- Turns a field robot's drive wheel: a chain sprocket drives it between two bearings, and the wheel hub overhangs outside.
- Datum: inner face of the outer bearing; outward is positive.
- Outer bearing 6202 (bore 15, 11 wide): 0 to 11. Inner bearing: -31 to -20.
- Shim: -20 to -19. Sprocket, bore 15, with a square-ended 5 x 5 x 12 key: -19 to -6.
- Loose spacer: 11 to 30. Hub, bore 15, with a round-ended 5 x 5 x 25 key centred at 50: 30 to 72.
- An end washer at 72, with an M6 screw, draws hub and spacer against the outer bearing.
- Bearing rings must be tight on the shaft; hub and spacer are fitted by hand in the field.
- Load: knocks of 280 N upwards at 60, and 280 N sideways at the soil, 130 mm below the axis; torque 11 N m.
- Wet soil. 20 a year.

The overhung wheel sets the size. 280 N upwards acts 54.5 mm outside the outer bearing's middle: 15.3 N m. The sideways knock adds 280 N x 130 mm = 36.4 N m. On 15 mm that is 156 MPa in all, about half of C45's yield strength. The shaft is turned from both ends, its keyways are milled, and it is zinc plated.

A 20 mm collar fills the 6 mm between sprocket and outer bearing, and gives both a shoulder. The bearing length is turned to 15.01 mm for a tight ring. Beyond it the shaft is 14.97 mm, so spacer and hub slide on. The bearing length, from -32 to 11, is masked when the shaft is plated, and greased instead: 8 µm of zinc would make it 15.026 mm, and so tight a ring loses the play that its balls need.

The sprocket's keyway is 17 mm long for a 12 mm key, because the cutter leaves round ends that a square key can't fill; it runs 2 mm into the collar. The shaft ends at 71, 1 mm short of the hub's face, so the washer clamps the hub. The M6 thread is 16 mm deep.

CAD program (build123d, mm):

```python
"""Wheel shaft, along z with outward as +z; the brief's datum, the inner face of the outer bearing, lies at z = 220."""

from build123d import *

BAR = 20
LEAD_IN = 0.5
COARSE, TAP_ROOM = {3: 0.5, 4: 0.7, 5: 0.8, 6: 1, 8: 1.25, 12: 1.75}, 4  # thread pitches; a blind hole goes on so far past its thread
INNER_Y = 200
OUTER_Y = INNER_Y + BAR
SPROCKET_L = 13
SHIM = 1
SHAFT = 15
BEARING_W = 11
JOURNAL = SHAFT + 0.01
COLLAR_D, COLLAR_Y = 20, (INNER_Y + SHIM + SPROCKET_L, OUTER_Y)
SEATS_Y = (INNER_Y - BEARING_W, OUTER_Y + BEARING_W)
KEY = 5
KEY_SUNK = 3
LONG_KEY = 25
SHORT_KEY = 12
WHEEL_SHAFT_Y = (188, 291)
SPROCKET_KEY_Y = 207.5
HUB_KEY_Y = 270
SHAFT_THREAD, SHAFT_THREAD_DEEP = 6, 16
SLIP = 0.03  # hubs and spacer slide on, and the bearing as far as its seat: the shaft's long end is so much under size
ON = (Align.CENTER, Align.CENTER, Align.MIN)


def tap_drill(d):
    return round(d - COARSE[d] + 0.01, 1)


def keyed_shaft(ends, journal, keys):
    """A shaft along z, which counts from the robot's middle plane; keys: (middle, length) of each keyway, all facing +x."""
    with BuildPart() as shaft:
        with Locations((0, 0, journal[0])):
            Cylinder(JOURNAL / 2, journal[1] - journal[0], align=ON)
        with Locations((0, 0, ends[0])):
            Cylinder((SHAFT - SLIP) / 2, ends[1] - ends[0], align=ON)
        rims = shaft.edges().filter_by(GeomType.CIRCLE).group_by(Axis.Z)
        chamfer(rims[0] + rims[-1], LEAD_IN)
        with Locations((0, 0, COLLAR_Y[0])):
            Cylinder(COLLAR_D / 2, COLLAR_Y[1] - COLLAR_Y[0], align=ON)
        with BuildSketch(Plane.YZ.offset(SHAFT / 2 - KEY_SUNK)):
            for middle, length in keys:
                with Locations((0, middle)):
                    SlotOverall(length, KEY, rotation=90)
        extrude(amount=COLLAR_D / 2, mode=Mode.SUBTRACT)
    return shaft.part


WHEEL_SHAFT_KEYS = [(SPROCKET_KEY_Y, SHORT_KEY + KEY), (HUB_KEY_Y, LONG_KEY)]

blank = keyed_shaft(WHEEL_SHAFT_Y, (WHEEL_SHAFT_Y[0], SEATS_Y[1]), WHEEL_SHAFT_KEYS)
with BuildPart() as shaft:
    add(blank)
    with Locations((0, 0, WHEEL_SHAFT_Y[1])):
        CounterSinkHole(SHAFT_THREAD / 2, SHAFT_THREAD / 2 + LEAD_IN, SHAFT_THREAD_DEEP, 90)
        Hole(tap_drill(SHAFT_THREAD) / 2, SHAFT_THREAD_DEEP + TAP_ROOM)

result = shaft.part
```
